On an exoskeleton's left leg, this part grips the thigh tube and carries the knee drive, plus some electronics.

Datum: knee axis; x forward, y up, middle plane of the leg.

- Tube: 22 mm, along x = 0. Its lower end stands between y = 60 and 150 as the length is set. A rear slot, 5.1 mm wide, takes a key at y = 160. Released and clamped with hand tools.
- Knee case: its rear edge runs through (14, 53), (44, 108) and (44, 223). Between its halves is a 20 mm gap from y = 131 up, where a moving carrier, and a fixed block from y = 202 up, reach back to x = 65.
- Case joints: M4 screws at (55, 146), (55, 180), (55, 212); 5 mm dowels at (55, 157), (55, 201).
- Electronics and cover: on a plane 16 mm outboard, M3 at x = 18 and y = 83, 95, 131, 141.5, 178.5, 189.
- Load: 83 Nm, fore and aft.
- Keep it light; 25 a year.

Tube, knee case and electronics meet in one block, so I mill it from 7075-T6 and bore it for the tube after slitting.

The body is 32 mm thick and runs from y = 76 to 223, which leaves 73 mm on the tube at the longest setting. A 1.2 mm slit, cut by a 63 mm saw, opens the upper rear of the bore. Two M5 screws through the split lug, 10 mm thick in all, close it. An M5 thread at y = 160 takes the key.

A 20 mm thick tongue enters the knee case. It stops at x = 61 beside the carrier and at 64 beside the fixed block, so 4 and 1 mm stay free. The dowels are 44 mm apart, so 83 Nm puts 1.9 kN on each: 19 MPa over 5 × 20 mm. The tongue's edge is scalloped between the holes.

To save mass the block is hollowed from the inboard side. A 2 mm skin stays under the electronics, with solid metal behind each M3 thread and 3 mm of wall between the hollow and the tube.

The part in build123d (millimetres):

```python
"""Left thigh socket."""

from functools import cache
from math import asin, copysign, cos, degrees, radians, sin, sqrt, tan
from typing import NamedTuple
from build123d import *

X, Y, Z = Vector(1, 0, 0), Vector(0, 1, 0), Vector(0, 0, 1)
CUT = Mode.SUBTRACT
KNEE_RANGE = (0, 120)
LEAD_IN = 0.5
PITCH = {3: 0.5, 4: 0.7, 5: 0.8, 6: 1, 8: 1.25, 12: 1, 16: 1, 18: 1, 30: 1}  # fine from M12
CLEAR = {3: 3.4, 4: 4.5, 5: 5.5, 6: 6.6, 8: 9}
CHEEK = 10  # from the parting to the bearing bosses
CRANK = 43
STEM_HALF = 15
LOBE = 11
FINGER_GAP = 25  # ISO 13854: left between a wall's end and the straightened link
PIN_OFFSET = 12
CARRIER_Y = (-8, 20)
THIGH_TUBE = (22, 17, 85, 277)  # outside, inside, from, to
THIGH_KEY_Y = 160
SOCKET_HALF = 16
SOCKET_Y = (76, 223)
SOCKET_TONGUE = (43.5, 64, 136)  # from, to, foot
TONGUE_EDGE = [(x, y, r) for low, high in ((163, 174), (186, 195))
               for x, y, r in ((61, low, 4), (49, low, 4.2), (49, high, 4.2), (61, high, 4))]  # scalloped between screws and dowels
SOCKET_CLAMP = ((-22, 214), (-22, 198))
SOCKET_BOSSES = ((193, 174), (146, 127))  # under the screws of the pod and its electronics
SOCKET_SAW = (-40, 190)
SLIT = (63, 1.2)  # saw, width
ROUND_OVER = 10
POD_X = 18
POD_SCREWS = (83, 189)
LEG_BOARD = (34, 44, 113)  # width, height, middle
LEG_BOARD_SPAN = 36
AMPLIFIER_SPAN = 37
KNEE_AMPLIFIER_Y = 160
LUG_HALF = 5


def polar(r, angle):
    """A point at an angle clockwise from +Y."""
    return Vector(r * sin(radians(angle)), r * cos(radians(angle)))


def beside(angle, along, aside, r=0):
    """A corner beside a link that points at that angle: where a hard stop meets it."""
    point = polar(along, angle) + polar(aside, angle + 90)
    return point.X, point.Y, r


class Drive(NamedTuple):
    """An offset slider-crank: the ball nut pushes two links, which turn the crank."""
    name: str
    screw_x: float
    top: float
    link: float
    bow: tuple  # corner of the link's centre line
    crank_angle: float  # with the joint straight
    limits: tuple
    cover_side: int
    outside: list
    room: list  # for crank and cartridge
    link_room: list
    screws: list
    dowels: list

    def pin_y(self, flexion=0):
        crank = polar(CRANK, self.crank_angle + flexion)
        return crank.Y + sqrt(self.link ** 2 - (self.screw_x - PIN_OFFSET - crank.X) ** 2)

    @property
    def foot(self):
        return round(self.pin_y(self.limits[1])) + CARRIER_Y[0] - 3


KNEE_BENT = 180 + KNEE_RANGE[1]
KNEE_CRANK = 61
FLANK = degrees(asin((STEM_HALF - LOBE) / CRANK))
KNEE_NOSE = KNEE_CRANK + FLANK
KNEE_MOUTH = [(63, -34, 4.5), (48.5, -34, 4), (STEM_HALF + FINGER_GAP, -43, 1), (62, -66, 0), (62, -90, 0)]
KNEE = Drive(
    "Knee", 96, 223, 144, (40, -10, 60), KNEE_CRANK, KNEE_RANGE, -1,
    outside=[(124, 223, 3), (124, 188, 8), (133, 180, 5), (133, 164, 5), (124, 156, 8), (124, 38, 15), (91, 31, 20), (64, -46, 50), (14, -70, 30),
             (-25, -46, 24), (-25, 36, 10), (14, 53, 25), (44, 108, 30), (44, 223, 3)],
    room=[(121, 235, 0), (121, 41, 12), (89, 38, 14), *KNEE_MOUTH, (-70, -90, 0), beside(KNEE_BENT, 70, STEM_HALF), beside(KNEE_BENT, 16, STEM_HALF, 2),
          beside(KNEE_NOSE, 28, -STEM_HALF, 3), beside(KNEE_NOSE, CRANK, -STEM_HALF, 1), (22, 39, 10), (-8, 39, 4.2), (16.7, 49.8, 10), (48, 107, 20), (48, 131, 1), (30, 131, 0), (30, 235, 0)],
    link_room=[(121, 205, 5), (121, 55, 5), (93, 55, 4), *KNEE_MOUTH, (-45, -90, 0), (-45, -23, 0), (24, -23, 23), beside(KNEE_NOSE, 32, 1 - STEM_HALF, 6),
               beside(KNEE_NOSE, CRANK + 2, 1 - STEM_HALF, 2), (15, 46, 4.5), (50, 108, 20), (50, 139, 4.5), (61, 139, 4), *TONGUE_EDGE, (61, 205, 4.2)],
    screws=[(-8, 32), (49, -42), (126, 172), (55, 146), (55, 180), (55, 212)], dowels=[(55, 157), (55, 201)])


def at(point, way=Z, across=None):
    """A place whose z axis points that way."""
    return Plane(point, across or (X if abs(way.X) < 0.9 else Y), way).location


def pair(middle, span):
    return middle - span / 2, middle + span / 2


def corner_arcs(corners, closed):
    """Start, middle, end, centre and turn of the arc at each corner (x, y, radius)."""
    points, arcs = [Vector(c[0], c[1]) for c in corners], []
    for k, (here, corner) in enumerate(zip(points, corners)):
        if not corner[2] or not closed and k in (0, len(points) - 1):
            arcs.append((here, None, here, None, 0))
            continue
        come, go = (here - points[k - 1]).normalized(), (points[(k + 1) % len(points)] - here).normalized()
        turn, inward = come.get_angle(go), (go - come).normalized()
        leg, centre = corner[2] * tan(radians(turn / 2)), here + inward * (corner[2] / cos(radians(turn / 2)))
        arcs.append((here - come * leg, centre - inward * corner[2], here + go * leg, centre, copysign(turn, come.cross(go).Z)))
    return arcs


def joined(arcs):
    """The face inside a round of arcs with straight lines between them."""
    edges = []
    for before, (start, middle, end, *_) in zip([arcs[-1], *arcs], arcs):
        if (start - before[2]).length > 1e-6:
            edges.append(Edge.make_line(before[2], start))
        if middle is not None:
            edges.append(Edge.make_three_point_arc(start, middle, end))
    face = Face(Wire(edges))
    return face if face.normal_at().Z > 0 else -face


def outline(corners):
    """A polygon with a radius at each corner."""
    return joined(corner_arcs(corners, True))


def belt(circles):
    """The outline that runs anticlockwise round circles (x, y, radius); a negative radius is a hollow."""
    normals = []
    for a, b in zip(circles, [*circles[1:], circles[0]]):
        span = Vector(b[0] - a[0], b[1] - a[1])
        lean, way = (a[2] - b[2]) / span.length, span.normalized()
        normals.append(way * lean + way.cross(Z) * sqrt(1 - lean ** 2))
    arcs = []
    for (x, y, r), come, go in zip(circles, [normals[-1], *normals], normals):
        centre = Vector(x, y)
        arcs.append((centre + come * r, centre + (go - come).cross(Z).normalized() * abs(r) if r else None, centre + go * r))
    return joined(arcs)


def pad(sketch, z0, z1, plane=Plane.XY, mode=Mode.ADD):
    """Extrudes a sketch between two heights over a plane."""
    extrude(plane.offset(z0) * sketch, amount=z1 - z0, dir=plane.z_dir, mode=mode)


def pocket(sketch, z0, z1, plane=Plane.XY):
    pad(sketch, z0, z1, plane, CUT)


def chamfered(profile):
    """Points (radius, z) of a turned section given as (diameter, z) or (diameter, z, chamfer)."""
    points, section = [Vector(p[0] / 2, p[1]) for p in profile], []
    for k, (here, given) in enumerate(zip(points, profile)):
        neighbours = (points[k - 1], points[(k + 1) % len(points)])
        section += [here + (other - here).normalized() * given[2] for other in neighbours] if len(given) > 2 else [here]
    return [(p.X, p.Y) for p in section]


def turned(profile, places=(Location(),), mode=Mode.ADD):
    """Revolves a section about the z axis of each place."""
    section = Plane.XZ * outline([(r, z, 0) for r, z in chamfered(profile)])
    with Locations(*places):
        add(Solid.revolve(section, 360, Axis.Z), mode=mode)


def on(points, z, way=Z):
    """Places at points (x, y) of a face at height z."""
    return [at((x, y, z), way) for x, y in points]


def drilled(places, d, depth, lead=0):
    mouth = [(d + 2 * lead, 0), (d, -lead)] if lead else [(d, 0)]
    turned([(0, 0), *mouth, (d, -depth), (0, -depth)], places, CUT)


def tapped(places, thread, depth):
    """Blind threads, with the tap drill three pitches deeper."""
    core, floor = round(thread - PITCH[thread], 1), depth + 3 * PITCH[thread]
    turned([(0, 0), (thread, 0), (thread, -depth), (core, -depth), (core, -floor), (0, -floor)], places, CUT)


def slit(centre, end):
    """The cut of a slitting saw that runs out through a clamp's end."""
    r = SLIT[0] / 2
    pocket(belt([(*centre, r), (centre[0], end, r)]), -SLIT[1] / 2, SLIT[1] / 2)


@cache
def make_right_thigh_socket():
    """Clamps the thigh tube, and carries the knee's amplifier and sensor board."""
    (low, high), (front, tip, foot) = SOCKET_Y, SOCKET_TONGUE
    rear = -SOCKET_HALF
    bosses = [corner for top, bottom in SOCKET_BOSSES for corner in ((14, top, 5.2), (POD_X + 4, top, 2), (POD_X + 4, bottom, 2), (14, bottom, 5.2))]
    with BuildPart() as socket:
        pad(outline([(rear, low, 0), (25.5, low, 3), (front, 108.5, 30), (front, high, 0), (rear, high, 0)]), -SOCKET_HALF, SOCKET_HALF)
        fillet(socket.edges().filter_by(Axis.Y).group_by(Axis.X)[0], ROUND_OVER)
        pad(outline([(front - 2, foot - 8, 0), (front, foot - 8, 0), (front, foot, 4.5), (61, foot, 3), *TONGUE_EDGE, (61, 204, 4.2), (tip, 208, 2), (tip, high, 1), (front - 2, high, 0)]), -CHEEK, CHEEK)
        pad(outline([(rear + 1, high, 0), (rear - 12, high, 4), (rear - 12, 190, 8), (rear, 178, 8), (rear, 170, 0), (rear + 1, 170, 0)]), -LUG_HALF, LUG_HALF)
        pocket(outline([(14, 80, 5.2), (24, 80, 5.2), (40.5, 110, 20), (40.5, high - 5, 5.2), (14, high - 5, 5.2)]), -SOCKET_HALF, 4)
        pocket(outline([(14, 99, 5.2), (34, 99, 5.2), (40.5, 112, 20), (40.5, high - 5, 5.2), (14, high - 5, 5.2), *bosses]), 4, SOCKET_HALF - 2)
        drilled([at((0, high, 0), Y)], THIGH_TUBE[0], high - low, LEAD_IN)
        slit(SOCKET_SAW, high + 10)
        drilled(on(SOCKET_CLAMP, LUG_HALF), CLEAR[5], 2 * LUG_HALF)
        drilled(on(KNEE.screws[-3:], CHEEK), CLEAR[4], 2 * CHEEK)
        drilled(on(KNEE.dowels, CHEEK), 5, 2 * CHEEK, LEAD_IN)
        drilled([at((rear, THIGH_KEY_Y, 0), -X)], 5, 8)
        tapped(on([(POD_X, y) for y in (*POD_SCREWS, *pair(LEG_BOARD[2], LEG_BOARD_SPAN), *pair(KNEE_AMPLIFIER_Y, AMPLIFIER_SPAN))], SOCKET_HALF), 3, 8)
    return socket.part


piece = make_right_thigh_socket()

with BuildPart() as other:
    add(piece)
    mirror(about=Plane.XY, mode=Mode.REPLACE)

result = other.part
```
